- Links the shoulder and elbow joints of a robot arm; three wires of up to 2.2 mm run inside.
- Datum: tube axis Z. Seams at Z 0 and Z 291, parallel.
- At each seam: a joint housing, Ø115 outside, with 16 radial V hollows between Ø80 and Ø91. They are 1.5 mm deep with flanks at 30° to the seam. The hollow at 0° is 3 mm wider, on the same side at both ends.
- At 0°, radius 40, each housing has a keyway 4 mm wide and 5.7 mm deep for a Ø3 pin, which the tube must carry.
- Split clamp rings bear with 30° flanks on lips Ø91, 3 mm thick at the rim. Their bore is Ø87, and they reach 6 mm along the tube from each seam.
- Load: 245 Nm bending in an emergency stop.
- 6,000 a year.

Both ends must agree in angle and carry the full bending moment, so the tube is one piece. Bonded or welded flanges would add two joints in the load path and a clocking error between them. It is turned from heavy-wall 6061-T6 extruded tube, and the teeth are milled at both ends.

The middle is Ø84 with a straight Ø74 bore. Its section modulus is 23.1 cm³, so 245 Nm gives 11 MPa.

The bore is smaller than the housings' Ø80 for the sake of the pins. Each sits in a 2.98 mm press hole at radius 40, and under the Ø86 neck that leaves 1.5 mm of metal on both sides of it.

The teeth are 1.1 mm high for 1.5 mm hollows, and the lands between them are cut back 0.3 mm, so only the flanks touch. Behind each clamp the tube flares out to Ø115 to meet the joint's outline.

The part in FreeCAD (millimetres):

```python
"""Upper tube."""

import math
import FreeCAD as App
import Part
from FreeCAD import Vector

UPPER_ARM = 425
UPPER_ARM_OFFSET = 138
LEAD_IN = 0.4
MOUTH_EDGE = 0.5
DOWEL_PRESS = 0.02

LARGE_R = 57.5  # barrel
LARGE_PORT = UPPER_ARM_OFFSET - 71  # to the port seam
LARGE_BAND = 13  # width of the flat ring
FLANK, HOLLOW, TOOTH, LAND, RECESS, INDEX = 30, 1.5, 1.1, 0.3, 0.8, 3
INDEX_PIN, INDEX_SUNK, INDEX_WAY, LEDGE = (3, 10), 4, 4, 3  # off its keyway the pin holds the flanges too far apart for the clamp
LIP_T, LIP_H, NECK_WALL, ROOT_R = 3, 2.5, 3, 1
WEDGE_END = LIP_T + LIP_H * math.tan(math.radians(FLANK))


class Seam:
    def __init__(self, r, teeth):
        self.r = r
        self.teeth = teeth
        self.lip = r - 12
        self.neck = self.lip - LIP_H
        self.bore = self.neck - NECK_WALL
        self.ledge = self.bore - LEDGE


WIDE = Seam(LARGE_R, 16)
HALF_BAND = LARGE_BAND / 2
UPPER_TUBE = (84, 5)
UPPER_FLARE = (9, 25)
FLARE_R = 10
FLARE_EDGE = 3
ELBOW_NECK = 10


def tan(degrees):
    return math.tan(math.radians(degrees))


def under(point):
    return App.Placement(Vector(*point), App.Rotation(Vector(1, 0, 0), 180))


def corners(points):
    """A closed outline of (x, z), (x, z, chamfer) and (x, z, -radius), as (point, centre of the arc that ends there)."""
    out = []
    for k, p in enumerate(points):
        at = Vector(p[0], 0, p[1])
        if len(p) == 2:
            out.append((at, None))
            continue
        a, b = ((Vector(q[0], 0, q[1]) - at).normalize() for q in (points[k - 1], points[(k + 1) % len(points)]))
        half = a.getAngle(b) / 2
        leg = p[2] if p[2] > 0 else -p[2] / math.tan(half)
        centre = None if p[2] > 0 else at + (a + b).normalize() * (-p[2] / math.sin(half))
        out += [(at + a * leg, None), (at + b * leg, centre)]
    return out


def outline(points):
    """The face inside such an outline; it is the half section of a round piece."""
    nodes, edges = corners(points), []
    for (a, _), (b, centre) in zip(nodes[-1:] + nodes, nodes):
        if centre is None:
            edges.append(Part.LineSegment(a, b).toShape())
        else:
            middle = centre + ((a + b) * 0.5 - centre).normalize() * (a - centre).Length
            edges.append(Part.Arc(a, middle, b).toShape())
    return Part.Face(Part.Wire(edges))


def shifted(points, z, way=1):
    """An outline's points, with their chamfers and radii, laid off from a height upward (1) or downward (-1)."""
    return [(r, z + way * along, *edge) for r, along, *edge in points]


def vee_flange(seam, start):
    """Outside of a clamp flange, from its face into the piece; the seam is at z = 0."""
    return [(seam.lip, start), (seam.lip, LIP_T), (seam.neck, WEDGE_END, -ROOT_R), (seam.neck, HALF_BAND, -ROOT_R)]


def vees(seam):
    """Radial V prisms that point to -Z from the seam; the first is wider and clocks the pair."""
    prisms, start = [], seam.neck - ELBOW_NECK - 1
    for k in range(seam.teeth):
        flat, half = (INDEX / 2 if k == 0 else 0), (HOLLOW + 1) / tan(FLANK)
        tip = [(-flat, -HOLLOW), (flat, -HOLLOW)] if flat else [(0, -HOLLOW)]
        points = [Vector(start, y, z) for y, z in [*tip, (flat + half, 1), (-flat - half, 1)]]
        section = Part.Face(Part.makePolygon(points + points[:1]))
        prism = section.extrude(Vector(seam.lip + 1 - start, 0, 0))
        prisms.append(prism.rotated(Vector(0, 0, 0), Vector(0, 0, 1), k * 360 / seam.teeth))
    return prisms


def tooth_gaps(seam):
    base, height = Vector(0, 0, -TOOTH - 0.2), LAND + TOOTH + 0.2
    ring = Part.makeCylinder(seam.lip + 0.5, height, base).cut(Part.makeCylinder(seam.bore - 1, height, base))
    return ring.cut(vees(seam)).Solids


def index_hole(seam):
    """The index pin's seat, at the inner end of the wide tooth."""
    r, depth = (INDEX_PIN[0] - DOWEL_PRESS) / 2, INDEX_SUNK + 1
    way = Part.makeCylinder(INDEX_WAY / 2, RECESS + TOOTH, Vector(seam.bore, 0, -TOOTH))
    hole = Part.makeCylinder(r, depth, Vector(seam.bore, 0, RECESS))
    tip = Part.makeCone(r, 0, r / tan(59), Vector(seam.bore, 0, RECESS + depth))
    return way.multiFuse([hole, tip]).removeSplitter()


def teeth(part, seam, place):
    matrix = place.toMatrix()
    part = part.cut([gap.transformed(matrix) for gap in tooth_gaps(seam)])
    return part.cut(index_hole(seam).transformed(matrix))


UPPER_LENGTH = UPPER_ARM - 2 * LARGE_PORT


def flared_end(seam, tube, flare):
    """A tube's toothed end, from the bore round to the foot of the flare; the seam is at z = 0."""
    return [(seam.ledge, RECESS, LEAD_IN), (seam.bore, RECESS), (seam.bore, -TOOTH), *vee_flange(seam, -TOOTH), (seam.r, HALF_BAND, MOUTH_EDGE),
            (seam.r, flare[0], -FLARE_EDGE), (tube[0] / 2, flare[1], -FLARE_R)]


def upper_tube_section():
    end = flared_end(WIDE, UPPER_TUBE, UPPER_FLARE)
    return [*end, *shifted(end, UPPER_LENGTH, -1)[::-1]]


def make_upper_tube():
    part = outline(upper_tube_section()).revolve(Vector(0, 0, 0), Vector(0, 0, 1), 360)
    for place in (App.Placement(), under((0, 0, UPPER_LENGTH))):
        part = teeth(part, WIDE, place)
    return part.removeSplitter()


result = make_upper_tube()
Part.show(result)
```
